Design the left side wall of a pallet truck's drive frame, 200 a year. Take y rearward from the truck's front and z up from the floor.

The wall closes the body from y 190, where the front cover ends, to the rear wall's outer face at y 470, and from z 45 to the roof's edge at z 700. A 12 mm base plate meets its inner face from z 337.5.

It carries:
- a charging block outside at y 310, z 399: M6 screws 45 above and below; two live 48 V terminals, 16 mm across and 24 either side of centre, pass inward;
- a charging socket at y 310, z 576: 40 mm body, M5 screws 32 above and below;
- a horn inside at y 385, z 476: 42 mm mouth, its own M6 threads 40 either side;
- an M12 lifting eye with a nut at y 310, z 653, pulled with 2 kN.

Indoor use, with knocks from pallets.

The wall is a flat panel with many openings, so I laser-cut it from 6 mm S235, tap it, weld it into the frame and powder coat it.

Six millimetres gives an M6 thread six turns, so charging block and socket screw straight into the wall without nuts behind. The charging block's lower thread ends only 1.5 mm above the base plate, and a weld on top of the plate would run into it. So for 20 mm either side of that thread, the plate is welded from below only. The sling pulls across the eye's shank, where the brief's M12 eye bolt, to DIN 580, is rated for 170 kg, and 2 kN is 204 kg. So I ask the frame's designer for an M16 eye and nut, rated for 350 kg that way. The right wall carries the truck's other eye, and needs the same eye and hole. The eye has a nut of its own, so its bolt gets a 17 mm clearance hole; 2 kN on a 16 mm bolt is 2,000 / (16 × 6) = 21 MPa of bearing pressure, which the wall bears.

The live terminals pass through one window, 76 × 32 mm with 8 mm corners. It leaves 6 mm of air beside them and 8 mm above and below. The socket's body gets a 41 mm hole.

The horn sounds through seven 8 mm holes, one in the middle and six on a 28 mm circle. They all lie within its 42 mm mouth, and 6 mm of metal stays between neighbours. Its screws pass through 6.6 mm holes into the horn's own threads.

The lower rear corner is rounded to 15 mm.

The part in CadQuery (millimetres):

```python
"""Left wall, drawn flat: x is the truck's y, y is its height above the floor, and the outer face lies at z = 0."""

import cadquery as cq

DEPTH = 470
SEAM = 190
SKIRT_LOW = 45
WALL_TOP = 700
WALL_T = 6
EYE_Y, EYE_Z = 310, 653  # the truck is slung from both eyes and a strap round the forks
CHARGE_Y = 310
CHARGE_Z = 399
CHARGE_SCREW = 45  # the lower thread ends 1.5 above the base plate, which is welded from below there
SOCKET_Z, SOCKET_SCREW = 576, 32
HORN_Y = 385
HORN_Z = 476
HORN_SCREW = 40
SIDES = (-1, 1)


def make_right_wall():
    return (
        cq.Workplane("XY")
        .moveTo(SEAM, SKIRT_LOW)
        .rect(DEPTH - SEAM, WALL_TOP - SKIRT_LOW, centered=False)
        .extrude(WALL_T)
        .edges("|Z and >X and <Y")
        .fillet(15)
        .pushPoints([(EYE_Y, EYE_Z)])
        .circle(17 / 2)  # M16 eye
        .cutBlind(WALL_T)
    )


terminals = (
    cq.Workplane("XY")
    .box(76, 32, WALL_T, centered=(True, True, False))
    .edges("|Z")
    .fillet(8)
    .translate((CHARGE_Y, CHARGE_Z, 0))
)

wall = (
    make_right_wall()
    .pushPoints([(CHARGE_Y, SOCKET_Z)])
    .circle(20.5)
    .pushPoints([(CHARGE_Y, CHARGE_Z + s * CHARGE_SCREW) for s in SIDES])
    .circle(3)
    .pushPoints([(CHARGE_Y, SOCKET_Z + s * SOCKET_SCREW) for s in SIDES])
    .circle(2.5)
    .cutBlind(WALL_T)
    .cut(terminals)  # charging terminals
    .center(HORN_Y, HORN_Z)
    .pushPoints([(s * HORN_SCREW, 0) for s in SIDES])
    .circle(3.3)
    .pushPoints([(0, 0)])
    .circle(4)  # the horn sounds through these
    .polarArray(28 / 2, 0, 360, 6)
    .circle(4)
    .cutBlind(WALL_T)
)

result = wall
```
